Inside each track frame of a 505 kg mower, two rocking roller pairs need a stop at 10° each way, and this part provides it at both stations. The frame is a channel open at the bottom, 136 mm wide inside, with its ceiling 120.2 mm above the pair's pivot and 6 mm inside bends. Each pair has two 6.35 mm side plates, 53.2 mm each side of the middle; at the ends of the swing an ear on each stands upright 4 mm before or behind the pivot's plane, from 34 to 52 mm above the pivot, and the plate between the ears rises to 34 mm. One roller, 80 mm from the pivot, may take a 7 kN shock. At the front station a 50 mm tensioner cylinder also slides through, 73 mm above the pivot. With four in a machine, 1,200 are made yearly, for mud and grit.

The ears want two flat faces 8 mm apart, and a 7.94 mm plate has them as rolled. So it is a laser-cut profile in S355, welded into the channel.

A 7 kN shock at 80 mm gives 560 Nm. Stopped about 46 mm above the pivot, that is 12.2 kN, or 6.1 kN on each ear. The plate's lower edge lies 40 mm above the pivot, so each ear bears over 12 × 6.35 mm at about 80 MPa. The same edge leaves 6 mm over the plate between the ears.

Width is 135.6 mm, which slips into the channel with 0.2 mm a side for welding. The upper corners are cut off by 8 mm to clear the bends. A 50.5 mm hole guides the tensioner. The rear station doesn't need the hole, but one profile for all four places is simpler than two.

CAD program (CadQuery, mm):

```python
"""Bulkhead. z = 0 is the ground; the roller pair's pivot lies at ROLLER_Z, 97 above it."""

import cadquery as cq

WALL = 4.76
LUG = 7.94
CARCASS = 18
LUG_H = 24
FRAME_HALF = 68
FRAME_TOP = 222
BOGIE_STOP = 40
ROLLER_R = 55
ROLLER_Z = LUG_H + CARCASS + ROLLER_R
TENSIONER_Z = 170
TENSIONER_D = 50


def both_sides(half):
    """An outline from its half on +u."""
    return [*half, *[(-u, v) for u, v in reversed(half)]]


half, top = FRAME_HALF - 0.2, FRAME_TOP - WALL
bulkhead = (  # stops a bogie and guides the tensioner
    cq.Workplane("YZ")
    .polyline(both_sides([(half, ROLLER_Z + BOGIE_STOP), (half, top - 8), (half - 8, top)]))
    .close()
    .moveTo(0, TENSIONER_Z)
    .circle((TENSIONER_D + 0.5) / 2)
    .extrude(LUG / 2, both=True)
)

result = bulkhead
```
